A robot's round mast has a long signal light on each side, visible to people on the pavement. Design the window that closes it. The mast offers a flat-bottomed pocket, 16.6 x 194.8 mm with half-round ends and 3 mm deep, measured from a plane 0.5 mm below the crown of the 123 mm round. Inside it, an 11 x 189 mm slot lets the light through and leaves a ledge all round. Twelve LEDs, 13 mm apart, sit about 11 mm behind the ledge and should not show as separate dots. Rain must stay out. The yearly need is 120.

The window has to pass light but hide the LEDs, so I use opal acrylic. LEDs 13 mm apart and only 11 mm away would show as dots through clear sheet.

A flat pane is enough on this round mast. With its face 0.5 mm below the crown, a pane 16 mm wide comes out level with the surface at its long edges. It can therefore be laser-cut from 3 mm sheet, with no forming and no mould.

At 16 x 194 mm with half-round ends it leaves 0.3 mm at each side and 0.4 mm at each end, enough to drop in without forcing. It overlaps the slot by 2.5 mm all round. That strip on the ledge takes the adhesive, which both holds the pane and seals it, so there are no screw holes to crack or leak.

The model, in FreeCAD:

```python
"""Strip lens. Its back lies on the ledge at z = 0; its face, at z = 3, lies in the plane 0.5 mm below the mast's crown."""

import FreeCAD as App
import Part
from FreeCAD import Vector

PANE_T = 3
STRIP_LENS = (16, 194)


def oblong(width, height):
    """An upright slot, centred on the origin; its ends are half round."""
    r = width / 2
    y = height / 2 - r
    return Part.Face(Part.Wire([
        Part.LineSegment(Vector(r, -y, 0), Vector(r, y, 0)).toShape(),
        Part.Arc(Vector(r, y, 0), Vector(0, y + r, 0), Vector(-r, y, 0)).toShape(),
        Part.LineSegment(Vector(-r, y, 0), Vector(-r, -y, 0)).toShape(),
        Part.Arc(Vector(-r, -y, 0), Vector(0, -y - r, 0), Vector(r, -y, 0)).toShape(),
    ]))


lens = oblong(*STRIP_LENS).extrude(Vector(0, 0, PANE_T))

result = lens
Part.show(result)
```
